At the elbow of a robot arm a 20 mm post stands still while the upper link turns round it, and this wheel, fixed to the post, makes a belt turn the next joint by the same angle. That joint's wheel has 49 teeth for a 10 mm AT3 belt, which a flanged idler keeps on both wheels. Up to 7 N m passes. From the top face of the elbow's bearing, whose inner ring is 23.8 mm across: the link's floor ends at 4 mm and has a 32.5 mm hole; screw heads on a 38 mm circle, 5.5 mm wide, rise to 7; the 3 × 10 key is centred at 7; the belt's middle is at 18; the post ends at 23.5 with a thread for a 32 × 6 mm locknut; a plastic cup begins at 24. Build 150 a year for clean, dry air.

Equal angles need equal wheels, so this one has 49 teeth and measures 46.4 mm over the tips. It's turned from 6061-T6, hobbed and anodised, with an 11 mm face for the 10 mm belt.

Half a millimetre is all that's left under the cup, so the locknut is sunk into the wheel. The recess is 41 mm wide and 6 deep, which gives a socket 4.5 mm around the nut. The rim beside it is down to 1.6 mm under the tooth grooves; the 5 mm of solid web below supports it.

A 28 mm hub reaches down through the link's floor. It clears the hole and passes the screw heads by 2.2 mm. A 22.4 mm land at its end bears on the inner ring alone.

At 7 N m the key carries 700 N on 7 × 1.2 mm of the hub, or 83 MPa, which the alloy bears.

CAD program (build123d, mm):

```python
"""Post wheel, drawn upside down: z = 0 is its top face, 23.5 mm above the bearing, and the hub points to +z."""

import math
from build123d import *

WHEEL_W = 11
KEEPER = (41, 47, 0.8)
PITCH = 3
TOOTH_H = 1.1
TOOTH_TIP = 1.5
FLANK = 25
CORD = 0.205
ELBOW_TEETH = 49
HOB_MODULE, HOB_ANGLE = 0.9, 14.5  # this hob's base pitch is within 1% of that of the belt's 25 degree rack, so it cuts the belt's flank
LINK_FLOOR = 5
PILOT = 1
L1_Z0 = 471.5
L2_Z0 = 537
L3_Z0 = 584
POST_SHOULDERS = (12, 9.5)
SEAT1_Z, SEAT2_Z, SEAT3_Z = (z + LINK_FLOOR - PILOT for z in (L1_Z0, L2_Z0, L3_Z0))
HUB1_Z1 = L2_Z0 + PILOT
HUB2_Z0 = SEAT2_Z + POST_SHOULDERS[1]
POST1_Z1 = HUB2_Z0 + WHEEL_W
KEY_DEPTH = {2: (1.2, 1), 3: (1.8, 1.4), 4: (2.5, 1.8)}  # in the shaft, in the hub


def polar(r, angle):
    return r * math.cos(math.radians(angle)), r * math.sin(math.radians(angle))


def section(*corners):
    """Half section for a revolve about z, from corners (diameter, z) or (diameter, z, chamfer)."""
    points, flat = [], [Vector(c[0] / 2, 0, c[1]) for c in corners]
    for k, corner in enumerate(corners):
        near = flat[k - 1], flat[(k + 1) % len(flat)]
        points += [flat[k] + (p - flat[k]).normalized() * corner[2] for p in near] if len(corner) > 2 else [flat[k]]
    return Face(Wire.make_polygon(points))


def cut_round(*corners):
    add(Solid.revolve(section(*corners), 360, Axis.Z), mode=Mode.SUBTRACT)


def plain_hole(d, depth, lead_in=0):
    mouth = [(d + 2 * lead_in, 0), (d, -lead_in)] if lead_in else [(d, 0)]
    cut_round((0, 0), *mouth, (d, -depth), (0, -depth))


def drilled_hole(d, depth):
    cut_round((0, 0), (d, 0), (d, -depth), (0, -depth - 0.3 * d))


def hub_keyway(d, width):
    Box(d / 2 + KEY_DEPTH[width][1], width, 200, align=(Align.MIN, Align.CENTER, Align.CENTER), mode=Mode.SUBTRACT)


def tip_d(teeth):
    return teeth * PITCH / math.pi - 2 * CORD


def half_gap(r, module, teeth, shift, play, flank):
    """Half the angle of a hobbed gap at a radius, in radians."""
    angle, involute = math.radians(flank), lambda a: math.tan(a) - a
    base = module * teeth / 2 * math.cos(angle)
    return (math.pi / 2 - 2 * shift * math.tan(angle) + play / module) / teeth - involute(angle) + involute(math.acos(min(base / r, 1)))


def tooth_gaps(module, teeth, tip, z, shift=0.0, play=0.0, steps=1, flank=20):
    """The gaps that a hob leaves in a blank of diameter tip."""
    root = module * (teeth / 2 - 1.25 + shift)
    radii = [root + (tip / 2 + 0.05 - root) * k / steps for k in range(steps + 1)]
    side = [polar(r, math.degrees(half_gap(r, module, teeth, shift, play, flank))) for r in radii]
    gap = Face(Wire.make_polygon([*((x, -y) for x, y in side), (tip / 2 + 0.5, 0), *reversed(side)]))
    return [Pos(0, 0, z) * Rot(0, 0, 360 * k / teeth) * gap for k in range(teeth)]


def hob_setting(teeth):
    """Shift and side cut for a groove as deep as the belt's tooth and, at half height, as wide: it has no play."""
    middle, width = (tip_d(teeth) - TOOTH_H) / 2, TOOTH_TIP + TOOTH_H * math.tan(math.radians(FLANK))
    shift = (tip_d(teeth) / 2 - TOOTH_H) / HOB_MODULE - teeth / 2 + 1.25
    return shift, HOB_MODULE * teeth * (width / 2 / middle - half_gap(middle, HOB_MODULE, teeth, shift, 0, HOB_ANGLE))


def belt_teeth(teeth, z0, width):
    gaps = tooth_gaps(HOB_MODULE, teeth, tip_d(teeth), z0, *hob_setting(teeth), steps=1 if teeth > 60 else 2, flank=HOB_ANGLE)
    extrude(gaps, width, dir=(0, 0, 1), mode=Mode.SUBTRACT)


teeth = ELBOW_TEETH
width = WHEEL_W
bore = 20
height = POST1_Z1 - HUB1_Z1
hub = 28
land = 22.4
key = 3
recess = (41, 6)
pins = ()
groove = None

mouth = [(bore, recess[1]), (recess[0], recess[1]), (recess[0], 0)]
notch = [(hub, groove[0]), (KEEPER[0], groove[0]), (KEEPER[0], sum(groove)), (hub, sum(groove))] if groove else []
with BuildPart() as wheel:
    revolve(section(*mouth, (tip_d(teeth), 0), (tip_d(teeth), width), (hub, width), *notch, (hub, height - 0.5, 0.3), (land, height - 0.5), (land, height), (bore, height, 0.3)), Axis.Z)
    belt_teeth(teeth, 0, width)
    hub_keyway(bore, key)
    for x, seat, depth in pins:
        with Locations((x, 0, width)):
            drilled_hole(seat, depth) if depth < width else plain_hole(seat, width)

result = wheel.part
```
